Design the nut that turns a lead screw's rotation into the stroke of a push rod. Thrust is 2000 N both ways, at 144 rpm, with grease. The screw is steel, Tr12x3.

Zero is the rod's rear face; forwards is positive.
- The rod is aluminium, Ø20 outside, with an M16x1 thread 10 mm deep in its end. The nut carries it.
- A plastic slider, 10 mm long, sits just behind the rod. It has a hexagonal hole, 16.75 mm across flats at the rear and 16.54 mm at the front, and stops the nut from turning, against up to 3.6 N m. It must stay free endwise. If a limit switch fails, the nut pushes it against the front stop.
- At the rear stop, the screw's Ø12 collar reaches -17.2 mm, and a 45° cone runs on from it to a Ø8.3 neck, 4 mm long.
- Nothing may pass +8.5 mm. Behind the slider there is room for Ø20.5.

We shall order 20,000 a year.

Brass runs well on greased steel, cuts fast on a lathe, and is strong enough to hold the rod by a fine thread, so one piece does both jobs.

The room allows 25 mm of length. With the screw's neck inside it at the rear stop, 5.8 turns engage: 2000 N on 288 mm² is 7 MPa. Each countersink is 1.9 mm deep at 45°; the rear one takes in the screw's cone at the end stop.

From the front come an 8 mm plug, M16x1, then a hexagon 16.5 mm across flats, then a Ø20 flange 2 mm thick that pushes the slider. The hexagon is 10.1 mm long, so the rod tightens on its end and leaves the slider 0.1 mm free.

A Ø14.4 relief behind the plug's thread lets the rod seat fully. It is the thinnest section, 40 mm² over the inner thread's root, and sees 50 MPa at full thrust. The nut is turned and threaded from bar, and the hexagon is milled.

The model, in CadQuery:

```python
"""Drive nut.

z = 0 is the nut's rear end, and z runs forwards; the rod's rear face, the brief's zero, is at z = 17.
Names that end in _X are places along the rod's axis, from the actuator's rear mounting hole.
"""

import math
import cadquery as cq

OVERRUN = 1.5  # from a limit switch to the hard stop; the braked motor stops in 0.35
CASE_R = 20  # gearbox and motor
THIN_GASKET, THICK_GASKET, SQUEEZE = 0.5, 1, 0.2  # full-face gaskets: the screws' force squeezes them, whatever the sheet's tolerance
THIN_GAP, THICK_GAP = THIN_GASKET * (1 - SQUEEZE), THICK_GASKET * (1 - SQUEEZE)
STAGE_2 = (0.6, 12, 36, 4.5)
SHIM, END_PLAY = 0.2, 0.2  # on each side of a gear
PINION_3_L = 7.2
COVER_X = 30
HOUSING_X = COVER_X + THIN_GAP
SOCKET_H = 28
SCREW_BEARING = (7, 19, 6)  # 607: bore, outside, width
THRUST_BEARING = (8, 16, 5)  # F8-16M
THRUST_SHIM = 0.5
WEB = 3
SETTING_SHIM = (8.05, 14, 0.3)  # chosen from 0.1 to 0.7 for 0.02 to 0.12 of end play in the thrust bearings
BEARING_BOSS_Z = 1.8
BEARING_FLOAT = 0.2  # each way, so that the thrust bearings alone take the thrust
BEARING_Z = BEARING_BOSS_Z + BEARING_FLOAT
REAR_THRUST_Z = BEARING_Z + SCREW_BEARING[2] + THRUST_SHIM
WEB_Z = REAR_THRUST_Z + THRUST_BEARING[2]
LIP_H = 1.3
GEAR_2_BOSS_Z = 0.7
GEAR_2_L = STAGE_2[3] + PINION_3_L
GEAR_2_X = HOUSING_X + GEAR_2_BOSS_Z - SHIM - END_PLAY - GEAR_2_L
OUTPUT_GEAR_X = GEAR_2_X + 0.1
TUBE_X = HOUSING_X + SOCKET_H + THICK_GAP
ROD_D = 20
ROD_THREAD = 16
RELIEF_D, RELIEF_W = 14.4, 2
SLIDER_X, SLIDER_L = TUBE_X + LIP_H + OVERRUN, 10
HEXAGON_L = SLIDER_L + 0.1  # the rod seats on the nut, and leaves the slider free
ROD_X = SLIDER_X + HEXAGON_L
NUT_L, NUT_HEX, NUT_FLANGE, NUT_PLUG = 25, 16.5, 2, 8
NUT_X = ROD_X + NUT_PLUG - NUT_L
LEAD_D, LEAD, FLANK_ANGLE, CREST_CLEARANCE = 12, 3, 30, 0.25  # Tr12x3 to ISO 2904
LEAD_DEPTH = LEAD / 2 + CREST_CLEARANCE
NUT_ROOT_W = 1.1
TAIL_L = 11
TAIL_INSET = 1.3  # the tail's shoulder lies inside the gear, so that the thread's last turn centres the washer
SCREW_X = OUTPUT_GEAR_X + TAIL_INSET - TAIL_L
COLLAR_Z = HOUSING_X + WEB_Z + WEB + THRUST_BEARING[2] + SETTING_SHIM[2] - SCREW_X
COLLAR_L, RUNOUT_L, RUNOUT_D = 1.2, 4, 8.3
COLLAR_CONE = (LEAD_D - RUNOUT_D) / 2  # it backs the collar's rim, and enters the nut's countersink


def half_section(*corners):
    """What is revolved about z: corners as (diameter, z)."""
    return cq.Workplane("XZ").polyline([(d / 2, z) for d, z in corners]).close()


def thread_turn(crest, root, root_width):
    """One turn of a trapezoidal groove, from the crest's diameter to the root's, starting on +x at z = 0."""
    mouth = crest + 0.2 * (1 if crest > root else -1)
    wide = root_width / 2 + abs(mouth - root) / 2 * math.tan(math.radians(FLANK_ANGLE / 2))
    section = half_section((root, -root_width / 2), (mouth, -wide), (mouth, wide), (root, root_width / 2))
    return section.sweep(cq.Wire.makeHelix(LEAD, LEAD, root / 2), isFrenet=True)


THREAD_START = COLLAR_Z + COLLAR_L + COLLAR_CONE + RUNOUT_L
SCREW_HELIX_Z = THREAD_START - LEAD / 2  # the middle of the groove passes +x here
NUT_HELIX_Z = (SCREW_X + SCREW_HELIX_Z + LEAD / 2 - NUT_X) % LEAD - 2 * LEAD


def groove(d, start, end):
    """What a grooving tool takes, down to the diameter d."""
    return half_section((d, start), (2 * CASE_R, start), (2 * CASE_R, end), (d, end)).revolve(360, (0, 0), (0, 1))


NUT_FLANGE_Z = SLIDER_X - NUT_X
NUT_MINOR, NUT_CHAMFER = LEAD_D - LEAD, 1.9


def plug(end, shoulder):
    """The M16x1 plug that goes into the rod, from its end to its shoulder."""
    return [(ROD_THREAD - 1.4, end), (ROD_THREAD, end + (0.7 if shoulder > end else -0.7)), (ROD_THREAD, shoulder), (ROD_D, shoulder)]


NUT_SHOULDER = NUT_L - NUT_PLUG
NUT_TAIL = [(ROD_THREAD - 0.6, 0), (ROD_THREAD, 0.3), (ROD_THREAD, NUT_FLANGE_Z - NUT_FLANGE), (ROD_D, NUT_FLANGE_Z - NUT_FLANGE)]
NUT_BORE = [(NUT_MINOR + 2 * NUT_CHAMFER, NUT_L), (NUT_MINOR, NUT_L - NUT_CHAMFER), (NUT_MINOR, NUT_CHAMFER), (NUT_MINOR + 2 * NUT_CHAMFER, 0)]

hexagon_r = NUT_HEX / 2 / math.cos(math.radians(30))
hexagon = [(hexagon_r * math.cos(math.radians(a)), hexagon_r * math.sin(math.radians(a))) for a in range(30, 390, 60)]

nut = (
    half_section(*NUT_TAIL, *reversed(plug(NUT_L, NUT_SHOULDER)), *NUT_BORE)
    .revolve(360, (0, 0), (0, 1))
    .cut(groove(RELIEF_D, NUT_SHOULDER, NUT_SHOULDER + RELIEF_W))
    .cut(cq.Workplane("XY", origin=(0, 0, NUT_FLANGE_Z)).circle(ROD_D).polyline(hexagon).close().extrude(HEXAGON_L))
)

turn = thread_turn(NUT_MINOR, NUT_MINOR + 2 * LEAD_DEPTH, NUT_ROOT_W)
for first in (0, 1):
    turns = [turn.val().translate(cq.Vector(0, 0, NUT_HELIX_Z + k * LEAD)) for k in range(first, NUT_L // LEAD + 4, 2)]
    nut = nut.cut(cq.Workplane("XY").newObject(turns), clean=False)

result = nut
```
